The mast of a towed trailer is worked from buttons and a pressure gauge. This part carries both, in front of a level cross beam.

- The beam is 60 mm wide. Its top lies 1.04 m above the plate on which the operator stands, facing it.
- The push-button box has a base of 262 × 80 mm and four M5 screws at 246 × 56 mm. Its cable gland comes out of the back, 88 mm left of the box's centre, and is 29 mm across its corners.
- The gauge is 63 mm across. Its G1/4 stud (13.2 mm) reaches 11 mm behind its seat, and a hose union screws onto it from behind.
- Both must be read and reached without stooping.
- A person may lean on the outer edge with 300 N.
- Outdoors, with bare hands near every edge.
- 24 a year.

The desk needs a sloping face and a foot on the beam, so it is one 3 mm sheet of S235, laser-cut and folded once by 45°. The 45 mm flange lies on the 60 mm beam and leaves room for a weld.

The face is 370 × 110 mm. Gauge and box sit side by side with 17.5 mm between them and about 14 mm at each end. Leaning on the edge gives 300 N × 110 mm / 555 mm³ = 59 MPa at the fold.

The sheet leaves 8 mm of the gauge's stud for the union. The gauge hole is 13.5 mm, and a 32 mm hole lets the gland's hexagon through. Four 7 mm holes take M5 rivet nuts, because 3 mm of steel holds fewer than four turns of thread. The two outer corners are rounded to 20 mm. The edges round the face are broken on the grinder before powder coating.

The model, in build123d:

```python
"""Control desk, drawn face down: its face is z = 0, and z points away from the operator.

x runs to the operator's right and y down the slope to the outer edge; the flange lies on the cross beam.
"""

import math
from collections import namedtuple
from build123d import *

Z = Vector(0, 0, 1)
SIDES = (-1, 1)
LOW = (Align.CENTER, Align.CENTER, Align.MIN)
Section = namedtuple("Section", "w h wall")
Case = namedtuple("Case", "length width height")
RivetNut = namedtuple("RivetNut", "d hole behind thread head high")


def sin(angle):
    return math.sin(math.radians(angle))


def cos(angle):
    return math.cos(math.radians(angle))


def corners(x, y):
    return [(i * x, j * y) for i in SIDES for j in SIDES]


RAIL = Section(60, 120, 3)
RAIL_NUT = RivetNut(5, 7, 9.8, 5.5, 7.9, 0.6)
DESK = Case(370, 110, RAIL.wall)
DESK_SLOPE = 45
DESK_FLANGE = 45
CONTROL_X = 40
CONTROL_GLAND = -88
CONTROL_SCREWS = corners(123, 28)
GAUGE_X = -140


def rod(at, along, d, length, mode=Mode.ADD):
    with Locations(Plane(at, z_dir=along)):
        Cylinder(d / 2, length, align=LOW, mode=mode)


def bore(at, along, d, length):
    rod(at, along, d, length, Mode.SUBTRACT)


def inset(points, depth):
    """A line of points moved to its left."""
    ways = [(Vector(b) - Vector(a)).normalized() for a, b in zip(points, points[1:])]
    lefts = [Vector(-way.Y, way.X) for way in ways]
    return [Vector(p) + (a + b) * depth / (1 + a.dot(b)) for p, a, b in zip(points, [lefts[0], *lefts], [*lefts, lefts[-1]])]


def folded(points, t, width, plane=Plane.XZ, radius=None):
    """Sheet bent along a line of outside corners, with an inside radius of one thickness unless another is given."""
    inner, radius = inset(points, t), radius or t
    with BuildSketch(plane) as edge:
        with BuildLine():
            FilletPolyline(*points, radius=radius + t)
            FilletPolyline(*inner, radius=radius)
            Line(points[0], inner[0])
            Line(points[-1], inner[-1])
        make_face()
    extrude(edge.sketch, amount=width / 2, both=True)


length, width, t = DESK
with BuildPart() as desk:
    folded([(-width / 2 - DESK_FLANGE * cos(DESK_SLOPE), DESK_FLANGE * sin(DESK_SLOPE)), (-width / 2, 0), (width / 2, 0)], t, length, Plane.YZ)
    fillet(desk.edges().filter_by(Axis.Z).group_by(Axis.Y)[-1], 20)
    for x, y in CONTROL_SCREWS:
        bore((CONTROL_X + x, y, 0), Z, RAIL_NUT.hole, t)
    bore((CONTROL_X + CONTROL_GLAND, 0, 0), Z, 32, t)
    bore((GAUGE_X, 0, 0), Z, 13.5, t)

result = desk.part
```
